A servo reads its output angle from a disc magnet, 4 mm across and 2 thick, that turns with the output shaft. This part carries the magnet on the shaft's end, which is 6 mm across with a centred hole 3 mm wide and 5 deep; the sensor chip faces it 3.9 mm beyond that end and wants the magnet 1 mm away, running true to the shaft. It turns at up to 62 rpm inside an 11 mm opening, carries no load but the magnet's own pull, and is needed 1,500 times a year.

Brass is not magnetic, so the holder does not draw the field away from the chip as steel would. It is turned from C360, with the magnet's pocket and the spigot cut in one chucking, because the magnet must run true to the spigot.

The head is 3.9 - 1 = 2.9 mm long, which puts the magnet's face 1 mm from the chip. Its pocket is 2 deep, so the magnet lies flush, and 0.9 mm of brass keeps it off the steel shaft. At 5.6 across, the head leaves a wall of nearly 0.8 round the magnet and plenty of room in the 11 mm opening.

The spigot is 2.95 across and 3.5 long. It leaves 0.05 for adhesive in the shaft's hole and 1.5 mm at the bottom for what is pushed ahead of it. The pocket is 4.05 for the same reason.

CAD program (build123d, mm):

```python
"""Magnet holder. Z runs along the shaft, away from the sensor chip; the shaft's end is at Z = -6.3, the chip at -10.2."""

from build123d import *

LEAD_IN = 0.3  # on the magnet's pocket and the spigot
EDGE_BREAK = 0.15
GEAR_FLOOR = -1.3  # 5 inward of the shaft's end
BEARING_WIDTH = 5
LOWER_BEARING_Z = GEAR_FLOOR - BEARING_WIDTH  # the shaft's end
MAGNET_D, MAGNET_HEIGHT = 4, 2
MAGNET_Z = -9.2  # 1 over the sensor chip
HOLDER_D = 5.6
SPIGOT_HOLE_D = 3
SPIGOT_LENGTH = 3.5
GLUE_GAP = 0.05
UP = (Align.CENTER, Align.CENTER, Align.MIN)
DOWN = (Align.CENTER, Align.CENTER, Align.MAX)


def plain_hole(d, depth):
    Cylinder(d / 2, depth, align=DOWN, mode=Mode.SUBTRACT)


def seat(d, depth, lead_in=LEAD_IN, widening=None):
    plain_hole(d, depth)
    Cone(d / 2, d / 2 + (widening or lead_in), lead_in, align=DOWN, mode=Mode.SUBTRACT)


def on_top(z, points=((0, 0),)):
    return Locations(*[Location((x, y, z)) for x, y in points])


def from_below(z, points=((0, 0),)):
    return Locations(*[Location((x, y, z), (180, 0, 0)) for x, y in points])


def round_edges(part, z, d):
    return [edge for edge in part.edges().filter_by(GeomType.CIRCLE) if abs(edge.arc_center.Z - z) < 1e-4 and abs(edge.radius - d / 2) < 1e-4]


with BuildPart() as holder:
    with on_top(MAGNET_Z):
        Cylinder(HOLDER_D / 2, LOWER_BEARING_Z - MAGNET_Z, align=UP)
    with on_top(LOWER_BEARING_Z):
        Cylinder((SPIGOT_HOLE_D - GLUE_GAP) / 2, SPIGOT_LENGTH, align=UP)
    chamfer(holder.edges().group_by(Axis.Z)[-1], LEAD_IN)
    chamfer(round_edges(holder, MAGNET_Z, HOLDER_D), EDGE_BREAK)
    with from_below(MAGNET_Z):
        seat(MAGNET_D + GLUE_GAP, MAGNET_HEIGHT)

result = holder.part
```
